Bolted to a door, this plate is what a frame-mounted magnet grips. It also houses a sprung pin that pushes it free.

Datum: centre of the contact face; x along, depths from the face.
- Poles: 105 mm long, in bands at ±4 mm and from 10 to 14 mm either side of the centreline.
- Door: one central M8 countersunk bolt, 90° head 16 mm across, wholly below the face; two 5 mm guide pins in the back at x ±55.
- Release pin at x −36: stem 4 mm, head 8.2 × 1.2 mm, standing 0.5 mm proud and pressed flush when shut. A 7 mm clip, 0.6 mm thick, stops it on a surface 8 mm deep and is slid on from the side.
- Its spring: 6.2 mm across, seated 7 mm deep.
- Load: 1,765 N over the poles, held at the centre.
- Room: 155 × 38 × 12 mm. Indoors; 50,000 a year.

The plate has to cover the poles even when the door hangs a little off, so it measures 140 × 34 mm: 17.5 mm over at each end and 3 mm at each side. It is C10C steel, sawn from flat bar, machined from both sides and annealed to keep little magnetism. The contact face is then ground and the plate zinc plated.

Any bow opens the magnetic gap, which asks for thickness. At 10 mm, the full load gives about 70 MPa beside the bolt hole.

The bolt's seat starts 2 mm down, in a 16.5 mm recess. The release pin has a stepped hole: 8.5 mm for the head, 6.6 mm for the spring and 4.2 mm for the stem. Between spring seat and clip 1 mm of steel remains.

A slot in the back, 10 mm wide and 2 mm deep, runs out to one edge so that the clip can be pushed in with its tool. The guide holes are 6 mm deep.

The model, in CadQuery:

```python
"""Armature. The origin is the centre of its back; the contact face is up, at z = 10."""

import cadquery as cq

ARM_L, ARM_W, ARM_T, ARM_EDGE = 140, 34, 10, 0.6
ARM_HOLE, ARM_RECESS, ARM_RECESS_DEPTH = 8.5, 16.5, 2
GUIDE_D, GUIDE_DEPTH, GUIDE_X = 5, 6, 55
KICK_X = -36
KICK_BORE = 8.5
KICK_BORE_DEPTH = 1.4
STEM_HOLE = 4.2
CLIP_SLOT = 10
CLIP_SLOT_DEPTH = 2
SPRING_BORE, SPRING_BORE_DEPTH = 6.6, 7

armature = (
    cq.Workplane("XY")
    .box(ARM_L, ARM_W, ARM_T, centered=(True, True, False))
    .edges("|Z")
    .chamfer(ARM_EDGE)
    .faces("|Z")
    .edges()
    .chamfer(ARM_EDGE)
)

armature = (
    armature.faces(">Z")
    .workplane(origin=(0, 0, ARM_T))
    .hole(ARM_RECESS, ARM_RECESS_DEPTH)
    .faces(">Z")
    .workplane(offset=-ARM_RECESS_DEPTH, origin=(0, 0, ARM_T))
    .cskHole(ARM_HOLE, ARM_RECESS, 90)
)

armature = (
    armature.faces(">Z")
    .workplane(origin=(KICK_X, 0, ARM_T))
    .cboreHole(STEM_HOLE, SPRING_BORE, SPRING_BORE_DEPTH)
    .faces(">Z")
    .workplane(origin=(KICK_X, 0, ARM_T))
    .hole(KICK_BORE, KICK_BORE_DEPTH)
)

clip_slot = (
    cq.Workplane("XY")
    .center(KICK_X, ARM_W / 2)
    .slot2D(ARM_W + CLIP_SLOT, CLIP_SLOT, 90)
    .extrude(CLIP_SLOT_DEPTH)
)
armature = armature.cut(clip_slot)

armature = (
    armature.faces("<Z")
    .workplane(origin=(0, 0, 0))
    .pushPoints([(-GUIDE_X, 0), (GUIDE_X, 0)])
    .hole(GUIDE_D, GUIDE_DEPTH)
)

result = armature
```
